Between the two rubber eyes of a small car linkage there has to be a stiff core that sets their distance.

- The eyes turn on studs whose axes are parallel and 48.5 mm apart.
- Each eye has a rubber neck that ends 19.6 mm from its stud's axis and is 9.2 mm across there. The rubber is moulded round this part, both ends in one shot.
- At least 7 mm of plain rubber must remain between this part and each eye's 6.3 mm bore, so that the joint can flex.
- The mould has to close tightly on bare metal between the necks.
- Push and pull of 30 N must not draw it out of the rubber.
- The bare middle meets salt water and stones.
- 100,000 are needed a year.

The rod is 27.3 mm long, so each end stops 10.6 mm from a stud's axis and leaves 7.4 mm of rubber before the bore. Each neck holds 9 mm of it, and 9.3 mm stays bare for the mould to close on.

Two grooves near each end, 1.6 mm wide and 5 mm across, let the rubber lock in. Their shoulders add up to 17 mm², so a 30 N pull loads the rubber with 1.7 MPa even if the bond fails. The ends have 0.6 mm chamfers to spare the rubber a sharp edge.

Strength does not set the 6 mm diameter: 30 N gives 1.5 MPa in the grooves. A hexagon collar, 9 mm across flats and 2 mm thick, sits in the middle.

C10C steel is cold headed, the grooves are rolled, and zinc flake protects the bare part. Rolling swells the lands and may stretch the rod, so its length needs checking on first pieces.

The model, in CadQuery:

```python
"""Link rod."""

import math

import cadquery as cq

LINK_L = 48.5
NECK_L = 19.6
ROD_D, COLLAR_AF, COLLAR_T = 6, 9, 2
ROD_IN, ROD_LEAD, ROD_GROOVES, ROD_GROOVE_D, ROD_GROOVE_W = 9, 0.6, (2.8, 6), 5, 1.6  # the necks are moulded into these grooves
ROD_L = LINK_L - 2 * (NECK_L - ROD_IN)


def rod_grooves():
    """Middles of the four grooves that anchor the necks."""
    return [side * (ROD_L / 2 - at) for side in (-1, 1) for at in ROD_GROOVES]


rod = (
    cq.Workplane("XY")
    .circle(ROD_D / 2)
    .extrude(ROD_L / 2, both=True)
    .faces("<Z or >Z")
    .edges()
    .chamfer(ROD_LEAD)
)
collar = (
    cq.Workplane("XY")
    .polygon(6, COLLAR_AF / math.cos(math.pi / 6))
    .extrude(COLLAR_T / 2, both=True)
)
rod = rod.union(collar)

for z in rod_grooves():
    groove = (
        cq.Workplane("XY", origin=(0, 0, z - ROD_GROOVE_W / 2))
        .circle(ROD_D)
        .circle(ROD_GROOVE_D / 2)
        .extrude(ROD_GROOVE_W)
    )
    rod = rod.cut(groove)

result = rod
```
